In a vacuum manifold for sample clean-up, 24 tubes stand in a rack and each collects what drips from a needle above it. Design the 10 x 75 mm tube. Heights are from its lowest point.

- It stands in a dimple 10.5 mm wide, with a 118° conical bottom.
- A guide plate steadies it in a 10.5 mm hole, from 46.6 to 49.8 mm up.
- The needle is 1.6 mm in diameter and ends 68.7 mm up. Its wider hub ends at 78.2 mm, and the rim must stay below that.
- With every play stacked one way, the needle stands about 3.5 mm off the tube's axis, so the mouth should be wide.
- It collects about 1.5 ml, clear of the needle, and the level must be visible.
- The vacuum is the same inside and outside the tube.
- Contents: samples in water, methanol, ethanol or acetonitrile, 5 to 40 °C.
- 24,000 a year.

The outside is a standard size, so what remains is the glass, the wall and the bottom. Borosilicate is clear, stands the solvents and adds little to a sample. Its low expansion also suits closing in a flame. Drawn tubing is cut, closed round at one end and annealed to take out the stress of closing. Left square from the cut, the rim could cut a finger. Before the tube is annealed, both edges of the rim are therefore melted round in the flame, to a radius of about 0.3 mm, without narrowing the mouth.

The bottom is a hemisphere of 5 mm radius. It rests on the dimple's cone in a ring and centres itself, where a flat bottom could sit to one side.

The wall is 0.8 mm throughout, because the inside of the bottom shares the outside's centre. No pressure acts across it, so it only has to stand handling. It leaves a bore of 8.4 mm, and the needle touches at (8.4 - 1.6) / 2 = 3.4 mm off the axis. That is just short of the worst stack, so centring is to be tested.

At 75 mm long, the needle enters by 6.3 mm and the hub clears the rim by 3.2. A sample of 1.5 ml stands about 29 mm up, far below the needle.

The part in build123d (millimetres):

```python
"""Test tube."""

from build123d import *

TUBE_D = 10
TUBE_L = 75
TUBE_WALL = 0.8
RIM_R = 0.3  # both edges of the rim, melted round before annealing
UP = (Align.CENTER, Align.CENTER, Align.MIN)


def round_bottomed(d, z, top):
    with BuildPart() as form, Locations((0, 0, z + d / 2)):
        Sphere(d / 2, arc_size2=0, align=None)
        Cylinder(d / 2, top - z - d / 2, align=UP)
    return form.part


with BuildPart() as tube:
    add(round_bottomed(TUBE_D, 0, TUBE_L))
    add(round_bottomed(TUBE_D - 2 * TUBE_WALL, TUBE_WALL, TUBE_L), mode=Mode.SUBTRACT)
    fillet(tube.edges().group_by(Axis.Z)[-1], RIM_R)

result = tube.part
```
